A removable pin is needed for two places on a toy robot, eight per robot and 1.6 million a year. One pin must suit both. Depths run from the face under its head.

First place: it clamps a 5.5 mm disc with a 4.0 mm hole to a 5.0 mm hub behind it. Three pins on a radius of 6.1 mm carry 8 mN m between them. The hub's hole is also 4.0 wide, drawn out by 0.1 each way along the radius, but a ring 0.5 mm long narrows it to 3.3, centred at 8.55.

Second place: it is the axle of a small free wheel. It turns in a 5.5 mm leg bored 4.215 and holds a disc whose hole has the same ring, again centred at 8.55. That disc's far face lies at 11.3.

Children push it in and pull it out with their fingers, many times, at 40 N or less. Neighbouring pieces leave 5.5 mm across for the head.

Torque is no issue: 8 / 6.1 / 3 gives 0.44 N on each pin. What matters is a snap that survives many cycles, so I choose acetal, injection moulded.

The shank is 4.015 mm, a light press in a 4.0 mm hole and free in the leg. Just before the ring it steps down to 3.25 mm, and behind it two barbs reach out to 3.95. Both places have the ring at 8.55 mm, so one length serves, 11 mm below the head.

A 1.0 mm slot splits the shank for 6.8 mm behind the barbs, well past the ring. Each prong bends in by 0.325 mm, a strain of about 1.5 x 1.5 x 0.325 / 6.8² = 1.6%. A short slot would strain it far more. The barbs slope on both sides, so that a pull releases them.

The head is 5.0 mm across on a 4.6 mm collar, which leaves a small edge for fingernails. The pin lies in the mould's parting with its slot along the draw.

The part in CadQuery (millimetres):

```python
"""Split pin. z = 0 is the face under the head; the two prongs catch behind the ring in the second piece."""

import cadquery as cq

HOLE = 4.0
GRIP = 0.015  # the pin is so much larger than its hole: 0.4% of strain, and a thumb's force
LEAD_IN = 0.3
PIN = HOLE + GRIP
CATCH, SNAP_PLAY = 0.35, 0.05  # how far a barb reaches out; its play
WAIST, WAIST_LAND = HOLE - 2 * CATCH, 0.5  # the ring in a hole that a barb snaps behind
THICK = 5.5  # the disc and the leg
HUB_WAIST_Z = THICK / 2 + 0.3
SPLIT_HEAD, SPLIT_HEAD_LENGTH, SPLIT_COLLAR, SPLIT_COLLAR_LENGTH = 5.0, 1.7, 4.6, 2.3
SPLIT_SHANK, SLOT = 11.0, 1.0
PRONG = 6.8


def turned(*points):
    """The profile (r, z) revolved about z."""
    return cq.Workplane("XZ").polyline(points).close().revolve(360, (0, 0), (0, 1))


def barb(d, root, tip):
    """A snap head down z that reaches CATCH beyond the diameter d along x, and passes d when it is bent in."""
    r = d / 2
    head = turned((0, root), (r - CATCH, root), (r, root - CATCH), (r, min(root - CATCH - 0.1, tip + CATCH)), (r - CATCH, tip), (0, tip))
    return head.translate((-CATCH, 0, 0)).union(head.translate((CATCH, 0, 0)))


def waisted_shank(middle, end):
    """A pin down z from 0, stepped for the ring at middle."""
    step, r = middle + WAIST_LAND / 2 + SNAP_PLAY, (WAIST - SNAP_PLAY) / 2
    return turned((0, 0), (PIN / 2, 0), (PIN / 2, step + PIN / 2 - r), (r, step), (r, end), (0, end))


top, collar, middle = SPLIT_COLLAR_LENGTH + SPLIT_HEAD_LENGTH, SPLIT_COLLAR / 2, -THICK - HUB_WAIST_Z
root = middle - WAIST_LAND / 2 - SNAP_PLAY

slot = (
    cq.Workplane("XY", origin=(0, 0, -SPLIT_SHANK))
    .rect(SLOT, 2 * PIN)
    .extrude(root + PRONG + SPLIT_SHANK)
)

result = (
    turned((0, 0), (collar, 0), (collar, SPLIT_COLLAR_LENGTH - 0.2), (SPLIT_HEAD / 2, SPLIT_COLLAR_LENGTH), (SPLIT_HEAD / 2, top - LEAD_IN), (SPLIT_HEAD / 2 - LEAD_IN, top), (0, top))
    .union(waisted_shank(middle, root))
    .union(barb(WAIST - SNAP_PLAY, root, -SPLIT_SHANK))
    .cut(slot)
)
```
